On a 35 mm pivot pin, a spherical bearing's inner ring, 25 mm wide, sits in the middle of a fork whose faces are 46 mm apart. The ring must stay centred to within half a millimetre under 2.5 kN along the pin, when the vehicle speeds up or brakes, yet must not be clamped. Its flat face is 39.8 mm in diameter, and it lies 2.5 mm inside a housing whose narrowest opening is 49 mm. The joint is greaseless and indoors; 120 pieces a year fill both sides.

Each side has (46 − 25)/2 = 10.5 mm to fill. I make the ring 10.3 mm long, which leaves 0.4 mm of play in all: the bearing stays centred, and the fork still goes together when its bolts are tightened.

The outside diameter has two limits. It should cover the inner ring's 39.8 mm face, and it must enter the housing's 49 mm opening without touching. At 42 mm it does both, with 3.5 mm to spare all round. The 35.1 mm bore slides over the pin.

Pressure is low: 2.5 kN on the 220 mm² that bear on the ring is 11 MPa, so S235 is enough. The piece is turned from drawn tube, faced to length, bored and chamfered 0.5 mm at every edge. Zinc plating protects it, since no grease will.

CAD program (CadQuery, mm):

```python
"""Swing spacer."""

import cadquery as cq

SWING_PIN_D = 35
FORK_GAP = 46
BALL_INNER_W = 25
SWING_SPACER_D, SWING_SPACER_PLAY = 42, 0.2  # outside diameter, and the play on each side of the bearing
LEAD_IN = 0.5

SWING_SPACER = (SWING_PIN_D + 0.1, SWING_SPACER_D, (FORK_GAP - BALL_INNER_W) / 2 - SWING_SPACER_PLAY)


def make_swing_spacer():
    bore, d, length = SWING_SPACER
    return (
        cq.Workplane("XY")
        .circle(d / 2)
        .circle(bore / 2)
        .extrude(length)
        .faces("<Z or >Z")
        .edges()
        .chamfer(LEAD_IN)
    )


result = make_swing_spacer()
```
